This part joins a robot's roll and bend reducers, whose axes cross at right angles; 300 a year. From the crossing, the roll reducer's 186 mm face is 226 mm back, with fifteen M10 threads on a 160 mm circle. A bearing sleeve enters there, 80 mm in diameter between 178 and 219 mm back and 76 mm from there to 54, with a 112 mm collar sunk 7 mm into the face. The bend reducer's 156 mm face is 118 mm to the right; fifteen M10 × 90 screws come through 70 mm of it on a 130 mm circle, and an 80 × 16 mm bearing sits 4 mm below, under the reducer's 80 mm pilot, which centres it in the same bore. On the left, a 72 × 12 mm bearing and a 5 mm seal must run true with that reducer. Mitre gears 75 mm across turn in oil at the crossing. The hand sweeps round at 79 mm radius, at 86 mm beside the right face, and passes 60 mm to the left. It loads the part with 2,060 N, 535 mm ahead of the crossing, and 2.5 times that in a stop. Jets hit it.

The roll reducer's threads are 15° apart: six about a point 30° above the left, six about the bottom and three about a point 18° to the right of the top. The bend reducer's screws are 17° apart in three fives: about the front, and 60° above and below the back. Each reducer has a slot for a 10 mm dowel on its screw circle, the roll reducer's at the right and the bend reducer's at the back. An index plate sits on the left of the rear flange, 99 mm out and 207 mm back, on two M4 screws 50 mm apart. The zero gauges put a 5 mm pin into the top of the rear flange, 212 mm back, and one into the back of the right flange, 107 mm to the right. An M12 oil plug goes in under the neck, 88 mm back.

The part is a hollow tee that holds oil and hangs far out on the arm, so it is sand-cast in A356-T6 on one core. The cross drum has a 57 mm radius, 22 mm inside the hand's sweep, and a 17 mm wall. The neck has a 54 mm radius and a 12 mm wall, and meets the drum in a 20 mm blend.

Where the neck starts to widen, about 130 mm back, the load gives 2,060 × 0.665 = 1,370 N m on 78,400 mm³. That is 17 MPa, and 44 in a stop.

The right flange is 32 mm thick, so the M10 threads hold 20 mm of screw and stay blind, and no oil gets out behind the flange. The rear flange is 41 mm thick and is screwed from its front side, which is faced for the heads.

The left bearing's 72 mm seat is bored from the right, through a 75.5 mm opening, in one set-up with the reducer's seat. That keeps the two in line.

The model, in FreeCAD:

```python
"""Wrist body."""

import math

import FreeCAD as App
import Part
from FreeCAD import Vector

STOCK, DRAFT, LEAD_IN = 3, 1.5, 0.5
PRESS = 0.02
PITCH = {4: 0.7, 5: 0.8, 6: 1, 8: 1.25, 10: 1.5, 12: 1.75, 16: 2, 20: 1.5, 24: 3, 32: 1.5}
CLEARANCE = {4: 4.5, 5: 5.5, 6: 6.6, 8: 9, 10: 11, 12: 13.5, 16: 17.5}


def spot(way, at, u=0, v=0):
    return Vector(*{"x": (at, u, v), "y": (u, at, v), "z": (u, v, at)}[way[-1]])


def sense(way):
    return -1 if way[0] == "-" else 1


def polar(radius, angle):
    return radius * math.cos(math.radians(angle)), radius * math.sin(math.radians(angle))


def arcs_of(middles, count, step, radius):
    return [polar(radius, middle + step * (k - (count - 1) / 2)) for middle in middles for k in range(count)]


def oblong(u0, u1, v0, v1, radius=0):
    return [(u0, v0, radius), (u1, v0, radius), (u1, v1, radius), (u0, v1, radius)]


def window_at(centre, du, dv, radius=3):
    return oblong(centre[0] - du, centre[0] + du, centre[1] - dv, centre[1] + dv, radius)


def rounded_wire(points, radii):
    """A polygon in space whose corners are rounded."""
    ends, edges = [], []
    for before, here, after, radius in zip(points[-1:] + points[:-1], points, points[1:] + points[:1], radii):
        if not radius:
            ends.append((here, None, here))
            continue
        a, b = (before - here).normalize(), (after - here).normalize()
        half = a.getAngle(b) / 2
        reach = radius / math.tan(half)
        middle = here + (a + b).normalize() * (radius / math.sin(half) - radius)
        ends.append((here + a * reach, middle, here + b * reach))
    for (start, middle, end), following in zip(ends, ends[1:] + ends[:1]):
        if middle is not None:
            edges.append(Part.Arc(start, middle, end).toShape())
        if (following[0] - end).Length > 1e-6:
            edges.append(Part.LineSegment(end, following[0]).toShape())
    return Part.Wire(edges)


def sketch(way, at, corners):
    """A sketch across a way; each corner is (u, v) or (u, v, radius)."""
    return rounded_wire([spot(way, at, *c[:2]) for c in corners], [c[2] if len(c) > 2 else 0 for c in corners])


def revolved(way, profile, centre=(0, 0)):
    """Half a section, revolved about its axis; each corner is (r, at) or (r, at, radius)."""
    points = [spot(way, c[1], centre[0] + c[0], centre[1]) for c in profile]
    wire = rounded_wire(points, [c[2] if len(c) > 2 else 0 for c in profile])
    return Part.Face(wire).revolve(spot(way, 0, *centre), spot(way, 1), 360)


def edges_at(shape, way, at):
    return [e for e in shape.Edges if all(abs(p.dot(spot(way, 1)) - at) < 1e-3 for p in e.discretize(4))]


def drum(way, start, end, d, centre=(0, 0), draft=0, edge=0):
    narrow = d / 2 - abs(end - start) * math.tan(math.radians(draft))
    return revolved(way, [(0, start), (d / 2, start), (narrow, end, edge), (0, end)], centre)


def holes(way, at, points, d, depth, kind="plain", blind=False, above=0):
    """Drilled holes that open toward the way. kind: plain, reamed or tapped; blind ones end in the drill's point."""
    # above: how far the surface may stand above "at"
    drill = {"plain": d, "reamed": round(d - 0.3, 1), "tapped": round(d - PITCH.get(d, 0), 1)}[kind]
    drilled = depth + (2 * PITCH[d] if blind and kind == "tapped" else 0)
    profile = [(0, above), (d / 2, above), (d / 2, -depth)]
    if blind and drill < d:
        profile += [(drill / 2, -z) for z in sorted({depth, drilled})]
    profile.append((0, -drilled - 0.3 * drill * blind))
    return [revolved(way, [(r, at + sense(way) * z) for r, z in profile], p) for p in points]


def tapped(way, at, points, size, length, grip):
    """The threads of a set of cap screws whose heads bear at "at" and look toward the way; grip is what they clamp."""
    depth = math.ceil(length - grip + 1.5 * PITCH[size])
    return holes(way, at - sense(way) * grip, points, size, depth, "tapped", True)


def dowels(way, at, points, d=10):
    """Pins that clock a joint at "at": pressed to half their length into the part that looks toward the way"""
    return holes(way, at, points, d - PRESS, d, "reamed", True)


def zero_hole(way, at, centre):
    """One of an axis's two mastering holes; the two pins of the gauge go in only with the axis at zero"""
    return holes(way, at, [centre], 5, 6, "reamed", True, 2)


def seat(way, at, steps):
    """A machined face with stepped bores: steps are (diameter, depth below the face)."""
    top = 0
    profile = [(0, -STOCK - 1), (steps[0][0] / 2, -STOCK - 1)]
    for d, depth in steps:
        if depth:
            profile += [(d / 2 + LEAD_IN, top), (d / 2, top + LEAD_IN)]
        profile.append((d / 2, depth))
        top = depth
    profile.append((0, top))
    return revolved(way, [(r, at - sense(way) * depth) for r, depth in profile])


def back_face(way, at, inner, outer):
    """The back of a flange, faced between two diameters by a disc cutter or a blade that comes from the way and reaches behind it."""
    return revolved(way, oblong(inner / 2, outer / 2, at, at - sense(way) * 2 * STOCK))


def far_seat(way, at, d, depth):
    """A bearing's seat in the far wall of a room, with a wider step for its lead-in."""
    steps = [(d, depth), (d + LEAD_IN, 3 * LEAD_IN)]
    return [drum(way, at + sense(way), at - sense(way) * z, width) for width, z in steps]


J4_FACE = 226
J4_CARRIER = 186
NECK_R, DRUM_R, NECK_BLEND, WRIST_FLANGE, WRIST_LEFT = 54, 57, 20, 185, -57
J5_BACK = 86
J5_FACE = 118
J5_CARRIER = 156
J5_CARRIER_CIRCLE = 65
SLEEVE_D = 80
SLEEVE_FLANGE = 112
J4_CARRIER_CIRCLE = 80
J4_CARRIER_POINTS = arcs_of((150, 270), 6, 15, J4_CARRIER_CIRCLE) + arcs_of([72], 3, 15, J4_CARRIER_CIRCLE)
J5_CARRIER_POINTS = arcs_of((60, 180, 300), 5, 17, J5_CARRIER_CIRCLE)
J5_FAR_BORE = 72
J5_FAR_WALL = -36
INDEX, INDEX_FACE, INDEX_SHEET = (207, 0), -99, 2
WRIST_PLUG, WRIST_PLUG_FACE = (88, 0), -NECK_R - 1

# Casting
overrun = WRIST_LEFT - NECK_BLEND  # the blend between neck and drum runs out over the drum's end
neck = revolved("x", [(0, 0), (NECK_R, 0), (NECK_R, 140, 70), (66, WRIST_FLANGE - 5.5, 4), (94, WRIST_FLANGE - 2, 3), (98, J4_FACE + STOCK), (0, J4_FACE + STOCK)])
barrel = revolved("y", [(0, overrun), (DRUM_R, overrun), (DRUM_R, J5_BACK - 3, 3), (79, J5_BACK, 3), (80, J5_FACE + STOCK), (0, J5_FACE + STOCK)])
body = neck.fuse(barrel)
body = body.makeFillet(NECK_BLEND, [e for e in body.Edges if isinstance(e.Curve, Part.BSplineCurve)])
body = body.cut(drum("y", overrun, WRIST_LEFT, 3 * DRUM_R))
body = body.makeFillet(2, edges_at(body, "y", WRIST_LEFT))

plug_boss = drum("z", -40, WRIST_PLUG_FACE, 34, WRIST_PLUG, 3, 2)
inset = (-85 - INDEX_FACE) * math.tan(math.radians(DRAFT))
index_pad = Part.makeLoft([
    sketch("y", -85, window_at(INDEX, 12, 34, 4)),
    sketch("y", INDEX_FACE, window_at(INDEX, 12 - inset, 34 - inset, 4 - inset)),
], True, True)
body = body.fuse(plug_boss).fuse(index_pad)

body = body.cut(drum("x", 0, J4_FACE - 42, 84, edge=4))
body = body.cut(drum("y", J5_FAR_WALL, J5_FACE - 27, 80, edge=2))
body = body.cut(drum("y", WRIST_LEFT, WRIST_LEFT + 6, J5_FAR_BORE + 3, draft=45))

# Machining
WRIST_CUTS = [
    seat("+x", J4_FACE, [(J4_CARRIER + 18, 0), (SLEEVE_FLANGE, 7), (SLEEVE_D, 48)]),
    seat("+y", J5_FACE, [(J5_CARRIER + 14, 0), (80 - PRESS, 20), (75.5, 28)]),
    back_face("+x", WRIST_FLANGE, 2 * J4_CARRIER_CIRCLE - 22, J4_CARRIER + 18),
    *holes("+x", J4_FACE, J4_CARRIER_POINTS, CLEARANCE[10], J4_FACE - WRIST_FLANGE),
    *far_seat("+y", J5_FAR_WALL, J5_FAR_BORE - PRESS, 20),
    *tapped("+y", J5_FACE + 70, J5_CARRIER_POINTS, 10, 90, 70),
    *dowels("+x", J4_FACE, [(J4_CARRIER_CIRCLE, 0)]),
    *dowels("+y", J5_FACE, [(J5_CARRIER_CIRCLE, 0)]),
    *tapped("-y", INDEX_FACE - INDEX_SHEET, [(INDEX[0], z) for z in (-25, 25)], 4, 10, INDEX_SHEET),
    *zero_hole("+z", 96.5, (J4_FACE - 14, 0)),
    *zero_hole("+x", 79.5, (J5_FACE - 11, 0)),
    *holes("-z", WRIST_PLUG_FACE, [WRIST_PLUG], 12, 15, "tapped"),
]

result = body.cut(WRIST_CUTS).removeSplitter()
Part.show(result)
```
